Two posts that hold a workpiece turn with this carrier, which is bolted to a rotary drive's flange. The flange has a 13.97 mm spigot 1.5 mm high on the turning axis, four M4 threads 6 mm deep on a 25 mm circle at 45° to the long axis, and a 3 mm dowel standing 3 mm out, 12.5 mm from the turning axis along the long axis. The posts are 31 mm wide and sit half a turn apart. Each has a flat back 42.5 mm from the axis with M3 threads 5.2 and 15.2 mm above its seat. Under each is a tongue 5.8 mm wide and 3 mm high, square to a 45° line from the axis and centred 21.9 mm out on it. A handler may push a post with 20 N, 41 mm above its seat. All must turn within a 55 mm radius. 200 yearly.

The post backs fix the length: 42.5 mm plus a 6 mm lug makes 48.5 mm each way, 97 mm in all. At 33 mm width, square corners would sweep 51.2 mm; ends of 35 mm radius keep the sweep to 48.5 mm. I mill it from solid C45, so lugs and deck are one piece, and nickel plate it.

The lugs are 16 mm wide and 19.5 mm high. M3 heads sink 3.6 mm into them and leave 2.4 mm to clamp. Pulled toward the axis, a post loads its upper screw with 20 × 41 / 15.2 = 54 N.

Grooves 6 mm wide and 3.3 mm deep take the tongues with 0.3 mm below, so the posts rest on the deck. The deck is 12.5 mm thick: M4 heads sink 4.5 mm, and 8 mm stays under them.

A 14 mm seat centres the cradle and a 3.05 mm hole takes the dowel. There are also a 9 mm centre hole and two M3 side holes.

CAD program (FreeCAD, mm):

```python
"""Cradle."""

import math
import FreeCAD as App
import Part
from FreeCAD import Vector

PITCH = {2.5: 0.45, 3: 0.5, 4: 0.7, 5: 0.8, 10: 1, 14: 1}
CLEAR = {2.5: 2.9, 3: 3.4, 4: 4.5, 5: 5.5}
POINT = 140  # carbide drills
EDGE = 0.4  # chamfer on plates and mouths
LEAD = 0.3  # lead-in of small fits
FLANGE_CIRCLE = 25
SPIGOT_TOP_D = 14
DOWEL_HOLE_D = 3.05
DOWEL_HOLE = 4.5
CRADLE_END, CRADLE_END_R, CRADLE_W, CRADLE_T, CRADLE_CORNER = 48.5, 35, 33, 12.5, 1
LUG_X, LUG_W, LUG_H, LUG_BEVEL, LUG_CORNER = 42.5, 16, 19.5, 4.6, 1
LUG_SCREWS, LUG_WALL, M3_SINK_D = (5.2, 15.2), 2.4, 6.5
CENTRE_HOLE_D, CENTRE_CHAMFER, SPIGOT_SEAT = 9, 0.6, 2
M4_SINK_D, M4_SINK = 8, 4.5
SIDE_HOLE_X, SIDE_HOLE_Z, SIDE_THREAD, SIDE_DEPTH = 8.5, 4, 3.2, 4
WAY_ANGLE, WAY_OFFSET, WAY_W, WAY_DEPTH = 45, 21.9, 6, 3.3  # the posts' tongues lie in these grooves
ORIGIN, UP = Vector(0, 0, 0), Vector(0, 0, 1)


def core(size):
    return round(size - PITCH[size], 2)


def hole(position, normal, *steps, mouth, point=False):
    """A stepped hole of (diameter, depth), going in against the outward normal."""
    over = 1  # the 45 degree mouth runs on this far outside the surface
    points, top = [(0, over), (steps[0][0] / 2 + mouth + over, over)], mouth
    for d, depth in steps:
        points += [(d / 2, -top), (d / 2, -depth)]
        top = depth
    points.append((0, -top - point * steps[-1][0] / 2 / math.tan(math.radians(POINT / 2))))
    section = Part.Face(Part.makePolygon([Vector(r, 0, z) for r, z in points + points[:1]]))
    tool = section.revolve(ORIGIN, UP, 360)
    tool.Placement = App.Placement(Vector(*position), App.Rotation(UP, Vector(*normal)))
    return tool


def pair(x):
    return [-x, x]


def cradle_plan():
    centre, y = CRADLE_END - CRADLE_END_R, CRADLE_W / 2
    angle = math.asin(y / CRADLE_END_R)
    x = centre + CRADLE_END_R * math.cos(angle) - CRADLE_CORNER
    angle -= CRADLE_CORNER / CRADLE_END_R  # the corner is measured along the arc
    end_x, end_y = centre + CRADLE_END_R * math.cos(angle), CRADLE_END_R * math.sin(angle)
    p = [Vector(*xy, 0) for xy in [
        (x, -y), (end_x, -end_y), (end_x, end_y), (x, y),
        (-x, y), (-end_x, end_y), (-end_x, -end_y), (-x, -y),
    ]]
    return Part.Face(Part.Wire([
        Part.LineSegment(p[0], p[1]).toShape(),
        Part.Arc(p[1], Vector(CRADLE_END, 0, 0), p[2]).toShape(),
        Part.LineSegment(p[2], p[3]).toShape(),
        Part.LineSegment(p[3], p[4]).toShape(),
        Part.LineSegment(p[4], p[5]).toShape(),
        Part.Arc(p[5], Vector(-CRADLE_END, 0, 0), p[6]).toShape(),
        Part.LineSegment(p[6], p[7]).toShape(),
        Part.LineSegment(p[7], p[0]).toShape(),
    ]))


def lug_corners():
    """The lug on +X, before the cradle's round end trims it."""
    y, beyond = LUG_W / 2, CRADLE_END + 1
    return [(LUG_X + LUG_CORNER, -y), (beyond, -y), (beyond, y), (LUG_X + LUG_BEVEL, y), (LUG_X, y - LUG_BEVEL), (LUG_X, LUG_CORNER - y)]


plan = cradle_plan()
cradle = plan.extrude(Vector(0, 0, CRADLE_T))
bottom = [e for e in cradle.Edges if abs(e.CenterOfMass.z) < 0.01]
top_sides = [
    e for e in cradle.Edges
    if abs(e.CenterOfMass.z - CRADLE_T) < 0.01 and abs(abs(e.CenterOfMass.y) - CRADLE_W / 2) < 0.01
]
cradle = cradle.makeChamfer(EDGE, bottom + top_sides)

corners = [Vector(x, y, CRADLE_T) for x, y in lug_corners()]
lug = Part.Face(Part.makePolygon(corners + corners[:1])).extrude(Vector(0, 0, LUG_H))
lug = lug.common(plan.translated(Vector(0, 0, CRADLE_T)).extrude(Vector(0, 0, LUG_H)))
cradle = cradle.fuse([lug, lug.rotated(ORIGIN, UP, 180)]).removeSplitter()

tools = []
way = Part.makeBox(WAY_W, 2 * CRADLE_END, WAY_DEPTH, Vector(WAY_OFFSET - WAY_W / 2, -CRADLE_END, CRADLE_T - WAY_DEPTH))
for angle in (WAY_ANGLE, WAY_ANGLE + 180):
    tools.append(way.rotated(ORIGIN, UP, angle))
for angle in (45, 135, 225, 315):
    a = math.radians(angle)
    position = (FLANGE_CIRCLE / 2 * math.cos(a), FLANGE_CIRCLE / 2 * math.sin(a), CRADLE_T)
    tools.append(hole(position, (0, 0, 1), (M4_SINK_D, M4_SINK), (CLEAR[4], CRADLE_T), mouth=LEAD))
tools.append(hole((0, 0, CRADLE_T), (0, 0, 1), (CENTRE_HOLE_D, CRADLE_T), mouth=CENTRE_CHAMFER))
tools.append(hole((0, 0, 0), (0, 0, -1), (SPIGOT_TOP_D, SPIGOT_SEAT), mouth=LEAD))
tools.append(hole((FLANGE_CIRCLE / 2, 0, 0), (0, 0, -1), (DOWEL_HOLE_D, DOWEL_HOLE), mouth=LEAD, point=True))
for x in pair(SIDE_HOLE_X):
    tools.append(hole((x, -CRADLE_W / 2, SIDE_HOLE_Z), (0, -1, 0), (3, SIDE_THREAD), (core(3), SIDE_DEPTH), mouth=0.2, point=True))
for side in (1, -1):
    for z in LUG_SCREWS:
        tools.append(hole(
            (side * CRADLE_END, 0, CRADLE_T + z), (side, 0, 0),
            (M3_SINK_D, CRADLE_END - LUG_X - LUG_WALL), (CLEAR[3], CRADLE_END - LUG_X), mouth=LEAD,
        ))
for tool in tools:
    cradle = cradle.cut(tool)

result = cradle
Part.show(result)
```
